- Datum: the slide channel's underside for heights, the slider's own middle for lengths.
- It joins two guide blocks to whatever a covered linear slide carries, and takes the ball screw's push.
- Guide blocks: 40 wide, tops at height 22, centres at -46 and +26; M3 threads 28 across, 15 along, 3.6 deep.
- Channel walls: 52.4 apart inside, 58 outside, up to height 53.5.
- Fixed cover strip: 44 wide, from height 51.5 to 53.5. It must pass lengthwise through the slider.
- Ball screw: 12 diameter at height 36. Nut body 24 x 30, with four M4 flange screws at ±13.9 across, heights 28 and 44.
- Load face at height 70: four M6 on 60 x 72, two 5 mm dowels at ±30.
- End caps: M3 at ±30, height 62.5.
- Loads: 310 N along; 1.4 kN sideways at each block, in opposite directions.
- 450 a year.

The strip divides this part into a body between the walls and a table above them, with only narrow webs beside the strip to join the two. Milling that slot through 140 of length would be slow, so the section is extruded in 6063 with the slot in it: 45.2 wide, 0.6 clear of the strip each side, with webs of 2.9.

The body is 51 wide and clears the walls by 0.7. The table is 72 wide and 15 thick, and clears them by 1.5 in height. A 15 mm passage for the screw is extruded too.

Precision is milled in afterwards, from 0.5 of stock. The table gets its flat face, and the underside a groove 40.04 wide and 3.5 deep. Its sides take the 1.4 kN, so the M3 screws needn't.

The block screws go in from the top through deep counterbores that leave 22 of grip, so an M3 x 25 enters the block by 3. They must be tightened before the strip goes in. The nut's seat is bored 31 deep at one end.

The model, in CadQuery:

```python
"""Slider."""

import math
import cadquery as cq

SIDES = (-1, 1)
PITCH = {3: 0.5, 4: 0.7, 5: 0.8, 6: 1, 8: 1.25}
CLEAR = {3: 3.4, 4: 4.5, 5: 5.5, 6: 6.6, 8: 9}
SINK = {3: 6, 4: 8, 5: 9.5, 6: 11, 8: 14}
LEAD_IN = 0.5
SLIDE_H = 53.5
SCREW_Z = 36
RAIL_SEAT = 8
BLOCK_AT = (-46, 26)
LIP_H = 3.5
BLOCK_PLAY = 0.04
WIDE_GUIDE = (24, 8.5, 40, 46.1, 14, 28, 15, 3.6, 4)  # MGW12C
BLOCK_TOP = RAIL_SEAT + WIDE_GUIDE[4]
BLOCK_HOLES = [(s * WIDE_GUIDE[5] / 2, y + t * WIDE_GUIDE[6] / 2) for y in BLOCK_AT for t in SIDES for s in SIDES]
BLOCK_SCREW_Z = BLOCK_TOP + 22
SLIDER_L, SLIDER_W, SLIDER_TOP, TABLE_Z = 140, 72, 70, 55
TABLE_HOLES = [(s * 30, t * 36) for t in SIDES for s in SIDES]
TABLE_DOWELS = [(s * 30, 0) for s in SIDES]
SLIDER_CAP_HOLES = [(s * 30, 62.5) for s in SIDES]
NUT_D = 24
NUT_L = 30
NUT_HOLES = [(s * 16 * math.cos(math.radians(30)), SCREW_Z + t * 8) for t in SIDES for s in SIDES]
STRIP_T = 2
STRIP_Z = SLIDE_H - STRIP_T

TOP = cq.Workplane("XY", origin=(0, 0, SLIDER_TOP))
FRONT_END = cq.Workplane("XZ", origin=(0, -SLIDER_L / 2, 0))
BACK_END = cq.Workplane(cq.Plane(origin=(0, SLIDER_L / 2, 0), xDir=(-1, 0, 0), normal=(0, 1, 0)))


def seat(body, face, points, d, depth):
    """A bored or reamed hole with its lead-in."""
    return body.copyWorkplane(face).pushPoints(points).cskHole(d, d + 2 * LEAD_IN, 90, depth)


def tap(body, face, points, size, depth):
    """A blind thread, and the core hole that runs on under it."""
    body = body.copyWorkplane(face).pushPoints(points).hole(size, depth)
    core = round(size - PITCH[size], 1)
    return body.copyWorkplane(face).pushPoints(points).hole(core, depth + 2 * PITCH[size])


def dowel_hole(body, face, points, d, depth):
    """Blind; the drill goes further than the reamer."""
    body = seat(body, face, points, d, depth)
    return body.copyWorkplane(face).pushPoints(points).hole(d - 0.2, depth + 1)


def shape(outline):
    """A sketch through corners (u, v) or (u, v, radius)."""
    corners = [p[:2] for p in outline]
    sketch = cq.Sketch().polygon([*corners, corners[0]])
    for u, v, radius in (p for p in outline if len(p) == 3):
        sketch = sketch.vertices(cq.selectors.NearestToPointSelector((u, v, 0))).fillet(radius).reset()
    return sketch


def both_sides(half):
    return [*half, *[(-p[0], *p[1:]) for p in reversed(half)]]


groove, lip = (WIDE_GUIDE[2] + BLOCK_PLAY) / 2, BLOCK_TOP - LIP_H
section = shape(
    both_sides(
        [
            (groove, BLOCK_TOP),
            (groove, lip),
            (25.5, lip, 2),
            (25.5, TABLE_Z, 0.5),
            (SLIDER_W / 2, TABLE_Z, 1),
            (SLIDER_W / 2, SLIDER_TOP),
        ]
    )
)

# the cover strip runs through here
strip_slot = (
    cq.Workplane("XZ")
    .center(0, (STRIP_Z - 1 + TABLE_Z + 0.5) / 2)
    .rect(2 * 22.6, TABLE_Z + 0.5 - (STRIP_Z - 1))
    .extrude(SLIDER_L / 2, both=True)
    .edges("|Y")
    .fillet(0.5)
)
screw_bore = cq.Workplane("XZ").center(0, SCREW_Z).circle(7.5).extrude(SLIDER_L / 2, both=True)

slider = (
    cq.Workplane("XZ")
    .placeSketch(section)
    .extrude(SLIDER_L / 2, both=True)
    .cut(strip_slot)
    .cut(screw_bore)
)
slider = seat(slider, BACK_END, [(0, SCREW_Z)], NUT_D, NUT_L + 1)
slider = tap(slider, BACK_END, NUT_HOLES, 4, 10)
slider = (
    slider.copyWorkplane(TOP)
    .pushPoints(BLOCK_HOLES)
    .cboreHole(CLEAR[3], SINK[3], SLIDER_TOP - BLOCK_SCREW_Z)
)
slider = slider.copyWorkplane(TOP).pushPoints(TABLE_HOLES).hole(6)
slider = dowel_hole(slider, TOP, TABLE_DOWELS, 5, 9)
for end in (FRONT_END, BACK_END):
    slider = tap(slider, end, SLIDER_CAP_HOLES, 3, 8.5)

result = slider
```
